- Keeps dropped screws and chips off the rails and screw of a linear axis; the sides may stay open.
- Heights from the module's underside, x from its centreline.
- Rests on two end plates, 8 thick and 620 over their outer faces. Each has flat ledges at height 106, from x 62 out to its sides at x ±80.2, and 4.5 mm holes at x ±70, height 100. The sides drop straight to height 88 and widen below that. Between the ledges the plate rises to 109.7 at x ±46.8 and to 110.7 within ±38.8.
- A carriage runs beneath: height 107 out to x ±45, sloping to 86 at ±62, then flat to ±85, where its wings rise to 115.
- Tooling spans the wings at height 115.
- Someone may lean on it with 300 N at mid-length; it mustn't touch the carriage.
- Comes off for service. 400 a year, in several lengths later.

A long, constant shell in several lengths suits an open 6063-T6 extrusion, sawn and trimmed to 620.

It is 166 wide and 113.5 high at the top, so it clears the wings by 2 a side and the tooling by 1.5. The skirts end at height 88, 2 above the carriage. They also stiffen the shell, which is 2.5 mm thick in the flat top and the skirts and up to 4.9 over the ledges: with about 23,000 mm⁴ of section, 300 N over 604 mm gives roughly 0.9 mm of sag. That is to be tested.

Two screw ports hang under the ledges in line with the plates' holes. They are open at the bottom by 60°, so the die needs no core. Each is milled back 8.2 at the ends to fit between the plates, then tapped M4. Milled back only 8, the ports would be 604 long, exactly the room between the plates, and the cover could jam as it goes on. At 603.6 they have 0.2 of play at each end. With that length held to ±0.1, the cover still goes in where the room is 0.2 short. No screw shows on top and no chip can enter there. A shallow groove edges the flat top band on each side.

The model, in CadQuery:

```python
"""Cover."""

import math
import cadquery as cq

STROKE = 200
LENGTH = STROKE + 420
HEIGHT = 115  # to the top of the wings
PLATE = 8  # end plates
TAP_DRILL = {3: 2.5, 4: 3.3, 5: 4.2, 6: 5, 8: 6.8}
BASE_ENDS = (PLATE, LENGTH - PLATE)
DECK_Z = 86
COVER_X, COVER_Z, COVER_WALL = 83, HEIGHT - 1.5, 2.5
BAND_X, GROOVE_W, GROOVE_DEEP, GROOVE_FLANK = 42.8, 2, 1.2, 0.7  # a groove edges the flat band on each side
ROOF_Z = COVER_Z - 3.5
EAVE_Z, EAVE_R = 108, 4.5
SKIRT_Z = DECK_Z + 2
LEDGE_X, LEDGE_Z = 62, 106  # the flats that lie on the end plates
PORTS = [(-70, 100), (70, 100)]  # M4
PORT_D, PORT_NECK, PORT_THREAD = 8.4, 3.5, 15
PORT_OPEN = 60  # degrees
PORT_PLAY = 0.2  # at each end, so that the cover goes in between the end plates


def across(y):
    """The section plane at y; an extrusion from it runs toward -y."""
    return cq.Workplane("XZ", origin=(0, y, 0))


def both_sides(right):
    """Corners (x, z, radius) of a symmetric outline, from those of its right half."""
    return right + [(-x, z, r) for x, z, r in reversed(right)]


def outline(corners):
    """A face through corners (x, y, radius), given anticlockwise."""
    points = [c[:2] for c in corners]
    face = cq.Sketch().polygon(points + points[:1])
    for radius in sorted({c[2] for c in corners} - {0}):
        spots = [(x, y) for x, y, r in corners if r == radius]
        face = (
            face.vertices()
            .filter(lambda v: any(math.dist(v.toTuple()[:2], s) < 1e-6 for s in spots))
            .fillet(radius)
            .reset()
        )
    return face


def cover_section():
    inside, tip = COVER_X - COVER_WALL, 1
    shoulder, floor = BAND_X + GROOVE_W, COVER_Z - GROOVE_DEEP
    right = [(BAND_X - 4, COVER_Z - COVER_WALL, 5), (BAND_X, ROOF_Z, 5), (shoulder + 2, ROOF_Z, 5), (LEDGE_X, LEDGE_Z, 5), (inside, LEDGE_Z, EAVE_R - COVER_WALL), (inside, SKIRT_Z, tip),
             (COVER_X, SKIRT_Z, tip), (COVER_X, EAVE_Z, EAVE_R),
             (shoulder, COVER_Z - 0.2, 0), (shoulder - GROOVE_FLANK, floor, 0), (BAND_X + GROOVE_FLANK, floor, 0), (BAND_X, COVER_Z, 0)]
    return outline(both_sides(right))


def port_section():
    """The two open screw ports that hang under the cover's ledges."""
    flare = PORT_D * math.tan(math.radians(PORT_OPEN / 2))
    neck, top = PORT_NECK / 2, LEDGE_Z - PORTS[0][1]
    return (
        cq.Sketch()
        .push(PORTS)
        .circle(PORT_D / 2)
        .polygon([(-neck, 0), (neck, 0), (neck, top), (-neck, top), (-neck, 0)])
        .circle(TAP_DRILL[4] / 2, mode="s")
        .polygon([(0, 0), (-flare, -PORT_D), (flare, -PORT_D), (0, 0)], mode="s")
        .reset()
        .clean()
        .vertices()
        .filter(lambda v: any(abs(math.dist(p, v.toTuple()[:2]) - PORT_D / 2) < 0.01 for p in PORTS))
        .fillet(0.6)
        .reset()
    )


near, far = BASE_ENDS[0] + PORT_PLAY, BASE_ENDS[1] - PORT_PLAY
cover = across(LENGTH).placeSketch(cover_section()).extrude(LENGTH)
# the ports are milled back to fit between the end plates
cover = cover.union(across(far).placeSketch(port_section()).extrude(far - near))
for y, depth in ((near, -PORT_THREAD), (far, PORT_THREAD)):
    cover = cover.cut(across(y).pushPoints(PORTS).circle(4 / 2).extrude(depth))

result = cover
```
